Where a drone's front arm enters the body, the cover has an arch that must be larger than the tube. We want a soft ring on the tube that fills the gap, keeps the cover's edge off the metal and stays put without fixings.

The tube is 35 mm in diameter. The arch is 45 mm wide, with a round top centred on the tube, and open below. The ring must not slip inwards through it. The rear arms wear the same ring in the open. Expect sun, rain, crop spray and constant vibration. Four per craft, 1,200 a year.

EPDM stands weather and sunlight, and a simple compression mould suits 1,200 rings a year. The bore is 34 mm, so the ring stretches by 3% on the 35 mm tube and grips it without glue. A length of 20 mm gives that grip some reach along the tube.

The body is moulded 44.6 mm across. On the tube it swells to about 45.4 mm and fills the 45 mm arch with a squeeze of 0.2 mm a side, which soft rubber allows as the cover is pushed down. At the outer end a bead, moulded to 46.4 mm, overlaps the arch's edge by about 1 mm a side and stops the ring from creeping inwards. The mould parts on this bead, its widest place. Corners are rounded to 1.5 mm.

The model, in CadQuery:

```python
"""Arm collar."""

import cadquery as cq

TUBE_D = 35
COLLAR_D, COLLAR_BEAD, COLLAR_L = 44.6, 46.4, 20

bore = TUBE_D / 2 - 0.5  # stretched onto the tube
profile = (
    cq.Sketch()
    .polygon(
        [
            (bore, 0),
            (COLLAR_BEAD / 2, 0),
            (COLLAR_BEAD / 2, 5),
            (COLLAR_D / 2, 7),
            (COLLAR_D / 2, COLLAR_L),
            (bore, COLLAR_L),
            (bore, 0),
        ]
    )
    .vertices()
    .fillet(1.5)
)
collar = cq.Workplane("XZ").placeSketch(profile).revolve(360, (0, 0, 0), (0, 1, 0))

result = collar
```
